The outer arm of a rental robot carries motors, belts and wiring on an open cast tray. It needs a housing that takes knocks, lifts off for service and keeps hands from the belts.

Datum: elbow axis, x toward the nose, z from the tray's seam.
- Seam outline: radius 78 at x 0, radius 59 at x 450, joined by tangents. A lip 18 high stands 3.5 inside it and may be tapped.
- Contents: a steel bracket to z 218 (top x −27 to 45, y ±35; legs spreading to feet at x 38 to 76, y ±69), which may be tapped; motors 60 square at x 111 to z 95 and at x 195 to z 144; a ball nut at x 450 to z 52.
- A Ø45 conduit fitting passes the roof at x 0.
- At x 450 a Ø25 shaft passes. Its Ø46 collar descends to z 57.
- A user panel, 85 × 68, faces up and toward the nose, with 20 mm of fittings behind it.
- Flame-retardant. 400 a year.

The awkward feature is the shaft's opening. The collar comes right down to the ball nut, so a plain hole would leave the belts within reach. I put a sleeve inside the shell, Ø49 at the top, reaching down to 1 mm above the nut. Where the collar stops, it still has 0.9 mm all round. The sleeve doesn't guard the collar itself: with the shaft up, 12 mm stands open round it, and the collar can crush a finger at the rim as it comes down. Any hole that passes the collar leaves at least 10.5 mm round the shaft, enough for a finger. So I put a self-adhesive polyester label with the crushed-hand sign (ISO 7010 W024), 25 mm high, on the roof between the panel's pod and the opening, where the slope is flat for 30 mm. A label only warns, so the arm may run only behind its cell's guard.

A vacuum-formed shell would need that sleeve added and its openings cut. Injection moulding forms the sleeve, the conduit hole and the panel's window in one shot, so I accept a mould at this volume. The walls are 2.5 to 3 mm in flame-retardant ABS and lean inward as they rise, and the sleeve tapers the other way, so both mould halves draw straight.

The roof steps from a low nose to a tower over the conduit bracket. The panel sits on a pod sloping 17° toward the nose.

Side holes would need slides in the mould. I drill them in a jig: eight Ø5 along the seam, with four more in the roof, and four Ø4 for the panel's screws.

The part in FreeCAD (millimetres):

```python
"""Cover. The elbow axis is x = y = 0, and the tray's seam is at z = 403."""

import math

import FreeCAD as App
import Part
from FreeCAD import Vector

OUTER_LENGTH = 450
GLAND_D = 45
TAIL_R = 78
NOSE_R = 59
SEAM = 403
COVER_WALL, LEDGE_INSET, LEDGE_Z, UPPER_LEAN, ROOF_EDGE, LEDGE_EDGE = 3, 16, 539, 8.5, 6, 3
SKIRT = [(SEAM, 0), (475, 4), (547, 12.5)]  # height, inset of the bowed lower wall
SKIRT_INSIDE = [(SEAM, 2.8), (475, 6.5), (547, 15.7)]
ROOF_NOSE, ROOF_FROM, ROOF_TO, ROOF_TAIL = (515, 456), (410, 483), (300, 532), (-85, 626)  # x, height
LEDGE_LINE = [(366, 501), (133, 533), (-85, 540)]
TOWER_R, TOWER_X, TOWER_TOP, TOWER_DRAFT = 47, 106, 624, 2
SNOUT_R, SNOUT_TOP, SNOUT_DRAFT, SNOUT_HOLE = 38, 493, 6, 49  # the crush warning's label lies on the roof behind the snout, round x = 392
TIER_BLEND, SNOUT_BLEND = 2, 4  # at the foot of the upper tier and the tower, and of the snout
SLEEVE_END, SLEEVE_WALL, SLEEVE_ROOT = 456, 2.6, 1.5
POD_AT, POD_SLOPE, POD_FRONT, POD_HALF, POD_EDGE, POD_BLEND = (290, 541), 17, 341, 39, 2.5, 1.5
COVER_SCREW_X, COVER_SCREW_Z, COVER_HOLE = (7, 127, 267, 387), 408.5, 5
ROOF_SCREWS = [(x, y) for x in (-20, 20) for y in (-23, 23)]  # round the conduit's fitting, into its bracket
PANEL_WINDOW = (-36, 44, 24)  # from, to, half width
PANEL_SCREWS, PANEL_INSERT_D = [(u, v) for u in (-32, 40) for v in (-29, 29)], 4
PORTAL_TOP = TOWER_TOP - COVER_WALL


def slope(angle):
    return math.tan(math.radians(angle))


SHAFT_AT = (OUTER_LENGTH, 0)
FLANK = math.asin((TAIL_R - NOSE_R) / OUTER_LENGTH)  # how the outer arm's sides close in toward the nose
POD_PLANE = App.Placement(Vector(POD_AT[0], 0, POD_AT[1]), App.Rotation(Vector(0, 1, 0), POD_SLOPE))
UP = Vector(0, 0, 1)


def round_top(solid, edge):
    """Round the edges of a solid's flat top."""
    top = max(e.CenterOfMass.z for e in solid.Edges)
    return solid.makeFillet(edge, [e for e in solid.Edges if e.CenterOfMass.z > top - 0.01])


def drafted(plan, z0, z1, draft, edge=0.0):
    """A solid that has the plan's outline at z0 and narrows toward z1, where its edge is rounded."""
    solid = Part.makeLoft([plan(0, z0), plan(abs(z1 - z0) * slope(draft), z1)], True, True)
    return round_top(solid, edge) if edge else solid


def drafted_round(r, z0, z1, draft, centre=(0, 0)):
    """A cone that has the radius r at z0 and narrows toward z1."""
    height = abs(z1 - z0)
    way = UP if z1 > z0 else -UP
    return Part.makeCone(r, r - height * slope(draft), height, Vector(centre[0], centre[1], z0), way)


def outline(arcs):
    """A closed wire of arcs, each joined to the next by a line."""
    edges = []
    for arc, following in zip(arcs, arcs[1:] + arcs[:1]):
        edges += [arc, Part.makeLine(arc.valueAt(arc.LastParameter), following.valueAt(following.FirstParameter))]
    return Part.Wire(edges)


def link_plan(r0, r1, length, inset=0.0, z=0.0):
    """Two circles, at x = 0 and x = length, and their tangents."""
    turn = math.degrees(math.acos((r0 - r1) / length))
    return outline([
        Part.makeCircle(r0 - inset, Vector(0, 0, z), UP, turn, 360 - turn),
        Part.makeCircle(r1 - inset, Vector(length, 0, z), UP, -turn, turn),
    ])


def rounded_plan(x0, x1, half, r, inset=0.0, z=0.0):
    """A rectangle from x0 to x1 with rounded corners."""
    left, right, side = x0 + r, x1 - r, half - r
    places = [(right, side, 0), (left, side, 90), (left, -side, 180), (right, -side, 270)]
    return outline([Part.makeCircle(r - inset, Vector(x, y, z), UP, a, a + 90) for x, y, a in places])


def outer_plan(inset=0.0, z=0.0):
    return link_plan(TAIL_R, NOSE_R, OUTER_LENGTH, inset, z)


def cover_screws():
    """Where each screw's head bears on the cover, and the direction out of the wall."""
    lean, places = math.radians(1.7), []
    for x in COVER_SCREW_X:
        for side in (1, -1):
            out = Vector(math.sin(FLANK) * math.cos(lean), side * math.cos(FLANK) * math.cos(lean), math.sin(lean))
            half = (TAIL_R - (COVER_SCREW_Z - SEAM) * math.tan(lean) - x * math.sin(FLANK)) / math.cos(FLANK)
            places.append((Vector(x, side * half, COVER_SCREW_Z), out))
    return places


def tangent_arc(start, end, tangent):
    """The arc from start to end that sets off along the tangent."""
    chord = end - start
    way, straight = Vector(tangent).normalize(), Vector(chord).normalize()
    middle = start + (way + straight) * (chord.Length / 2 / (1 + way.dot(straight)))
    return Part.Arc(start, middle, end).toShape()


def under(drop, ledge):
    """All that lies under the roof, or under the roof's front part and the ledge."""
    reach = TAIL_R + 10
    nose, low, high, tail = (Vector(x, -reach, z - drop) for x, z in (ROOF_NOSE, ROOF_FROM, ROOF_TO, ROOF_TAIL))
    if ledge:
        start, middle, tail = (Vector(x, -reach, z - drop) for x, z in LEDGE_LINE)
        knee = low + (high - low) * ((start.z - low.z) / (high.z - low.z))
        edges = [Part.Arc(tail, middle, knee).toShape(), Part.makeLine(knee, low), tangent_arc(low, nose, low - high)]
    else:
        dive = Vector(ROOF_FROM[0], -reach, low.z - 1)  # the upper tier runs out inside the lower one
        nose = nose - Vector(0, 0, 30)
        edges = [tangent_arc(high, tail, high - dive)] + Part.makePolygon([high, dive, nose]).Edges
    edges += Part.makePolygon([nose, Vector(nose.x, -reach, SEAM - 20), Vector(tail.x, -reach, SEAM - 20), tail]).Edges
    solid = Part.Face(Part.Wire(edges)).extrude(Vector(0, 2 * reach, 0))
    if ledge:
        centre = Vector(knee.x, 0, knee.z)
        solid = solid.makeFillet(80 - drop, [e for e in solid.Edges if (e.CenterOfMass - centre).Length < 0.01])
    return solid


def top_edges(solid):
    """The edges between the faces that look up and the walls."""
    edges = []
    for face in solid.Faces:
        u0, u1, v0, v1 = face.ParameterRange
        if face.normalAt((u0 + u1) / 2, (v0 + v1) / 2).z > 0.7:
            edges += face.Edges
    return [e for e in edges if sum(e.isSame(other) for other in edges) == 1]


def seams(whole, one, other):
    """The edges of a fused whole at which the skins of its two parts meet."""
    found = []
    for edge in whole.Edges:
        middle = Part.Vertex(edge.valueAt((edge.FirstParameter + edge.LastParameter) / 2))
        if all(part.Shells[0].distToShape(middle)[0] < 0.01 for part in (other, one)):
            found.append(edge)
    return found


def below_pod_plane(solid, drop):
    """What lies under the panel's plane, lowered by drop."""
    room = Part.makeBox(2000, 2000, 1000, Vector(-1000, -1000, -1000 - drop))
    return solid.common(room.transformed(POD_PLANE.toMatrix()))


def pod_foot(roof, block):
    """The blend between the panel's pod and the roof, which runs out under the pod's rounded edge."""
    foot = roof.fuse(block)
    foot = foot.makeFillet(POD_BLEND, seams(foot, roof, block))
    return below_pod_plane(foot, POD_EDGE)


def cover_body(wall=0):
    """The cover's outside, or with a wall the room under it."""
    skirt = SKIRT_INSIDE if wall else SKIRT
    lower = Part.makeLoft([outer_plan(inset, z) for z, inset in skirt], True, False, False, 8)
    lower = lower.common(under(wall, True))
    lower = lower.makeFillet(1 if wall else LEDGE_EDGE, top_edges(lower))

    start = ROOF_FROM[1] + 2 - wall
    upper_inset = LEDGE_INSET + wall - (LEDGE_Z - start) * slope(UPPER_LEAN)
    upper = drafted(lambda inset, z: outer_plan(upper_inset + inset, z), start, TOWER_TOP + 10, UPPER_LEAN)
    upper = upper.common(under(wall, False))
    upper = upper.cut(Part.makeBox(200, 200, 2000, Vector(ROOF_FROM[0] - 25, -100, -1000)))
    upper = upper.makeFillet(
        1.5 if wall else ROOF_EDGE, [e for e in top_edges(upper) if e.CenterOfMass.x < ROOF_FROM[0] - 26])

    rise = TOWER_TOP - LEDGE_Z - 20
    tower_r = TOWER_R - wall + rise * slope(TOWER_DRAFT)
    tower = drafted(
        lambda inset, z: link_plan(tower_r, tower_r, TOWER_X, inset, z),
        TOWER_TOP - rise, TOWER_TOP - wall, TOWER_DRAFT, 1 if wall else 3)

    front = POD_FRONT + 1.5 - wall
    pod_block = drafted(
        lambda inset, z: rounded_plan(front - 130, front, POD_HALF + 2 - wall, 9 - wall, inset, z),
        POD_AT[1] - 41, POD_AT[1] + 40, 3)
    pod = below_pod_plane(pod_block, wall)
    pod = pod.makeFillet(0.6 if wall else POD_EDGE, top_edges(pod))

    body = lower
    for tier in (upper, tower):
        whole = body.fuse(tier)
        if not wall:
            whole = whole.makeFillet(TIER_BLEND, [e for e in seams(whole, body, tier) if e.BoundBox.XLength > 1])
        body = whole
    snout = drafted_round(
        SNOUT_R - wall + 50 * slope(SNOUT_DRAFT), SNOUT_TOP - 50, SNOUT_TOP - wall, SNOUT_DRAFT, SHAFT_AT)
    snout = round_top(snout, 1 if wall else 4)
    whole = body.fuse(snout)
    body = whole.makeFillet(SNOUT_BLEND + wall, seams(whole, body, snout))
    body = body.fuse(pod)
    if not wall:
        body = body.fuse(pod_foot(upper, pod_block))
    return body


def snout_sleeve(wall=0.0):
    """The well in which the upper collar comes down to the ball nut; its wall keeps fingers from the belts"""
    return drafted_round(SNOUT_HOLE / 2 + wall, SNOUT_TOP, SLEEVE_END, 1, SHAFT_AT)


def cover_windows():
    """The openings that the mould's core forms: for the conduit and the user panel."""
    u0, u1, half = PANEL_WINDOW
    x0, x1 = (POD_PLANE.multVec(Vector(u, 0, 0)).x for u in (u0, u1))
    window = drafted(
        lambda inset, z: rounded_plan(x0 - 0.5, x1 + 0.5, half + 0.5, 3, inset, z),
        POD_AT[1] - 25, POD_AT[1] + 25, 1)
    return [window, drafted_round(GLAND_D / 2 + 0.7, TOWER_TOP - 6, TOWER_TOP, 2)]


def cover_room():
    room = cover_body(COVER_WALL).cut(snout_sleeve(SLEEVE_WALL))
    rings = [e for e in room.Edges if len(e.Vertexes) == 1 and e.CenterOfMass.z > SNOUT_TOP - 2 * COVER_WALL]
    room = room.makeFillet(SLEEVE_ROOT, [min(rings, key=lambda e: e.Length)])
    for window in cover_windows():
        room = room.fuse(window)
    return room


cover = cover_body().cut(cover_room()).cut(snout_sleeve())

holes = []
for place, out in cover_screws():
    holes.append(Part.makeCylinder(COVER_HOLE / 2, 4 * COVER_WALL, place - out * (2 * COVER_WALL), out))
for x, y in ROOF_SCREWS:
    holes.append(Part.makeCylinder(COVER_HOLE / 2, TOWER_TOP - PORTAL_TOP, Vector(x, y, PORTAL_TOP)))
pod_out = POD_PLANE.Rotation.multVec(UP)
for u, v in PANEL_SCREWS:
    foot = POD_PLANE.multVec(Vector(u, v, -2 * COVER_WALL))
    holes.append(Part.makeCylinder(PANEL_INSERT_D / 2, 4 * COVER_WALL, foot, pod_out))
for hole in holes:
    cover = cover.cut(hole)

result = cover
Part.show(result)
```
